In the outer half of a brace's thigh cuff, a stimulation pad and three muscle electrodes must stay pressed on the skin while the thigh changes shape. This part sits between them and the shell.

Datum: x up the thigh from the knee axis; angles round the bore's crown, an arc of 117.2 mm radius, positive toward the back. The cuff runs from x 97 to 256.

- Pad: 40 x 40, at x 158, -17 degrees.
- Electrodes: 20 diameter, at x 165, 190 and 215, 11.5 degrees.
- Each has a lead from the shell behind its middle.
- Two M3 screws with 5.5 mm heads, at x 153 and 201, 1.9 degrees, must be reachable from the leg's side.

The straps may squeeze it to half its thickness. Sweat and weekly pad changes are normal. 20 a year.

Soft foam with an adhesive back keeps pressing as the muscle moves. It is 12 thick, so 6 remain when the straps squeeze it to half, and nobody feels the screw heads.

It runs from x 101 to 229, which carries the whole row of electrodes and stays inside the cuff's knee-end rim. Across the leg it spans 54 degrees, about 99 mm on the skin side. The electrodes lie fully on it; the pad's front edge overhangs by about 1.6 mm, which its flexible gel tolerates.

Six holes go straight through: four behind the middles of pad and electrodes for their leads, and two over the screws. All are 9 mm, enough for a 5.5 head and its key.

It is laser-cut flat from sheet and bends to the bore when stuck in, so it needs no mould.

CAD program (FreeCAD, mm):

```python
"""Thigh cushion. With holes for the leads and for the two M3 screws, which hold the electronics box on the cuff.

Here x = 0 is the cushion's middle, which lies at x 165 from the knee axis.
"""

import math
import FreeCAD as App
import Part
from FreeCAD import Vector

WALL = 5
THIGH_Y = 6  # the thigh's middle lies behind the knee axis
THIGH_A, THIGH_B, THIGH_END_R = 100, 75.5, 62
THIGH_END_Y = THIGH_A - THIGH_END_R
CROWN_R = (THIGH_END_Y**2 + THIGH_B**2 - THIGH_END_R**2) / (2 * (THIGH_B - THIGH_END_R))
CROWN_Z = THIGH_B - CROWN_R
BOX_X = 177
BOX_SCREWS = [(-24, 10), (24, 10)]
THIGH_CUSHION_X, THIGH_CUSHION_L, THIGH_CUSHION_ARC, THIGH_CUSHION_T, CUSHION_HOLE = 165, 128, 54, 12, 9
THIGH_PAD_AT = (158, -17)
ELECTRODES = [(x, 11.5) for x in (165, 190, 215)]


def on_crown(x, angle):
    """A place on the thigh cuff's crown: x along the leg, z out of the wall."""
    turn = App.Placement(Vector(x, THIGH_Y, CROWN_Z), App.Rotation(Vector(1, 0, 0), -angle))
    return turn * App.Placement(Vector(0, 0, CROWN_R), App.Rotation())


def band(arc, thickness, width):
    """A tape that lies on the outside of the arc, centred on x = 0."""
    (y, z), radius, start, end = arc

    def point(r, angle):
        a = math.radians(angle)
        return Vector(-width / 2, y + r * math.cos(a), z + r * math.sin(a))

    middle = (start + end) / 2
    outer = radius + thickness
    profile = Part.Wire([
        Part.Arc(point(radius, start), point(radius, middle), point(radius, end)).toShape(),
        Part.LineSegment(point(radius, end), point(outer, end)).toShape(),
        Part.Arc(point(outer, end), point(outer, middle), point(outer, start)).toShape(),
        Part.LineSegment(point(outer, start), point(radius, start)).toShape(),
    ])
    return Part.Face(profile).extrude(Vector(width, 0, 0))


THIGH_CUSHION_R = CROWN_R - WALL - THIGH_CUSHION_T
THIGH_CUSHION_ARCS = [((THIGH_Y, CROWN_Z), THIGH_CUSHION_R, 90 - THIGH_CUSHION_ARC / 2, 90 + THIGH_CUSHION_ARC / 2)]
CUSHION_HOLES = [(x - THIGH_CUSHION_X, a) for x, a in (THIGH_PAD_AT, *ELECTRODES, *[(BOX_X + x, math.degrees((y - THIGH_Y) / CROWN_R)) for x, y in BOX_SCREWS])]

cushion = band(THIGH_CUSHION_ARCS[0], THIGH_CUSHION_T, THIGH_CUSHION_L)
hole = Part.makeCylinder(CUSHION_HOLE / 2, 2 * THIGH_CUSHION_T, Vector(0, 0, -2 * THIGH_CUSHION_T))
cushion = cushion.cut([hole.transformed(on_crown(x, a).toMatrix()) for x, a in CUSHION_HOLES])

result = cushion
Part.show(result)
```
